- Top plate of a sliding carriage that carries a cable clamp and a comb for its cores.
- Datum: centre of the carriage block's top, 58 along the travel (x) by 82 across (y).
- Block: M5 threads at x ±21, y ±24.5; two 4 mm dowels at x 0, y ±35.
- Comb: bolts to the edge face at y -41, by M3 at x -30.5 and -15.5, 4 mm above the block. Its place matters most. A presser loads it with up to 121 N downward.
- Cable stop on top: M3 at x -30, y -15.5 and -8.5.
- Clamp cylinder on top: M3 at (18, -6.7) and (34, -17.3). Its flat body covers x above 12, y -21 to -3, and pushes with up to 47 N.
- Later cable rests need an edge face at x -41.
- Top face 8 mm above the block; 150 a year.

The comb decides how the plate is located. Its nearest dowel, at y -35, stands in a close round hole. The other stands in a slot 4.02 mm wide and 1 mm longer than the dowel, so it stops rotation without fighting the spacing. Both are cut in one set-up.

I mill the plate from aluminium, 82 x 82 x 8 mm. It lies flat on the block across its full width, so the 121 N at the comb's edge goes almost straight down and hardly bends it. Along the travel it overhangs 12 mm each way, which brings the edge out for the cable rests; three M3 threads there are ready for them.

The clamp cylinder laps over one of the M5 screws. All four heads are therefore sunk 5.5 mm, which puts them 0.5 mm below the surface and leaves 2.5 mm of metal under each.

CAD program (build123d, mm):

```python
"""Carriage plate."""

from itertools import product as every
from build123d import *

X, Y, Z = Vector(1, 0, 0), Vector(0, 1, 0), Vector(0, 0, 1)
UP = (Align.CENTER, Align.CENTER, Align.MIN)


def pair(apart, middle=0):
    return middle - apart / 2, middle + apart / 2


def row(count, pitch, middle=0):
    return tuple(middle + (k - (count - 1) / 2) * pitch for k in range(count))


def spots(x, y, z):
    """A hole pattern: every combination of the given coordinates."""
    return [Vector(p) for p in every(*(v if isinstance(v, tuple) else (v,) for v in (x, y, z)))]


def facing(point, way):
    """A place at point whose z axis looks along way."""
    way = Vector(way)
    return Plane(point, x_dir=Y if abs(way.X) > 0.9 else X - way * way.X, z_dir=way).location


def carried(points, place, into=Pos()):
    """The pattern of the piece at place, in the frame of the piece that it is screwed to."""
    return [(into.inverse() * place * Pos(p)).position for p in points]


def shifted(points, by):
    return [p + by for p in points]


PITCH = {3: 0.5, 4: 0.7, 5: 0.8, 6: 1, 8: 1.25, 10: 1.5, 16: 2}
TAP_DRILL = {3: 2.5, 4: 3.3, 5: 4.2, 6: 5, 8: 6.8, 16: 14}
CLEARANCE = {3: 3.4, 4: 4.5, 5: 5.5, 6: 6.6, 8: 9}
COUNTERBORE = {3: 6.5, 4: 8, 5: 9.5, 6: 11}
SINK = {3: 3.5, 4: 4.5, 5: 5.5, 6: 6.5}
LEAD_IN = 0.5
DOWEL_SLOT, SLOT_PLAY = 1, 0.02  # of two dowels one stands in a slot, this much longer and wider than itself, which takes up their spacing
DECK = 85
IRON_X = 62
AXIS_Y, AXIS_H, AXIS_W, CARRIAGE_X = 467, 22, 82, 85
CARRIAGE_AT = Pos(CARRIAGE_X, AXIS_Y, DECK + AXIS_H)
CARRIAGE_H = 38
TABLE_AT, TABLE_T = CARRIAGE_AT * Pos(0, 0, CARRIAGE_H / 2), 8
TABLE_SPOTS, TABLE_DOWELS = spots(pair(42), pair(49), TABLE_T), spots(0, pair(70), 0)
TABLE_DOWEL = 4  # the dowel by the comb stands in a hole, the other in a slot
TABLE_EDGE_SPOTS = spots(-AXIS_W / 2, row(3, 7, -25), TABLE_T / 2)  # for the cable rests of other plug types
TABLE_Z = DECK + AXIS_H + CARRIAGE_H / 2 + TABLE_T
COMB_AT = Pos(IRON_X, AXIS_Y - AXIS_W / 2, TABLE_Z - TABLE_T)
COMB = (24, 5.5)
COMB_SPOTS = spots(pair(15), -COMB[1], TABLE_T / 2)
CLAMP_Y, CABLE_D, CLAMP_AXIS = 455, 4, 7.5
ANVIL_AT = Pos(IRON_X - CABLE_D / 2, CLAMP_Y, TABLE_Z)
ANVIL = (10, 24, 4)
ANVIL_SPOTS = spots(-ANVIL[0] / 2, pair(7), ANVIL[2])
CLAMP_AIR_AT = Pos(97, CLAMP_Y, TABLE_Z + CLAMP_AXIS)
CLAMP_AIR_SPOTS = [Vector(6, 5.3, CLAMP_AXIS), Vector(22, -5.3, CLAMP_AXIS)]


def boss(points, way, d, length, mode=Mode.ADD):
    with Locations(*(facing(p, way) for p in points)):
        Cylinder(d / 2, length, align=UP, mode=mode)


def drill(points, face, d, depth):
    """Holes into the face that looks along face."""
    boss(points, -face, d, depth, Mode.SUBTRACT)


def tap(points, face, m, depth):
    """Blind tapped holes; the tap drill goes three pitches deeper."""
    drill(points, face, m, depth)
    drill(points, face, TAP_DRILL[m], depth + 3 * PITCH[m])


def counterbore(points, face, m, depth, sink=None):
    drill(points, face, CLEARANCE[m], depth)
    drill(points, face, COUNTERBORE[m], sink or SINK[m])


def ream(points, face, d, depth):
    """Reamed or bored seats with a lead-in."""
    drill(points, face, d, depth)
    with Locations(*(facing(p, -face) for p in points)):
        Cone(d / 2 + LEAD_IN, d / 2, LEAD_IN, align=UP, mode=Mode.SUBTRACT)


def dowel_slot(at, d, depth):
    """A slot along y with a lead-in, in a face that looks down."""
    for grow, deep, taper in ((0, depth, 0), (2 * LEAD_IN, LEAD_IN, 45)):
        with BuildSketch(Plane(at)) as section:
            SlotCenterToCenter(DOWEL_SLOT, d + SLOT_PLAY + grow, rotation=90)
        extrude(section.sketch, deep, taper=taper, mode=Mode.SUBTRACT)


with BuildPart() as plate:
    Box(AXIS_W, AXIS_W, TABLE_T, align=UP)
    chamfer(plate.edges().filter_by(Axis.Z), 2)
    counterbore(TABLE_SPOTS, Z, 5, TABLE_T)
    ream(TABLE_DOWELS[:1], -Z, TABLE_DOWEL, TABLE_T)
    dowel_slot(TABLE_DOWELS[1], TABLE_DOWEL, TABLE_T)
    top = carried(ANVIL_SPOTS, ANVIL_AT, TABLE_AT) + carried(CLAMP_AIR_SPOTS, CLAMP_AIR_AT, TABLE_AT)
    drill([Vector(p.X, p.Y, TABLE_T) for p in top], Z, 3, TABLE_T)
    tap(shifted(carried(COMB_SPOTS, COMB_AT, TABLE_AT), COMB[1] * Y), -Y, 3, 7)
    tap(TABLE_EDGE_SPOTS, -X, 3, 5)

result = plate.part
```
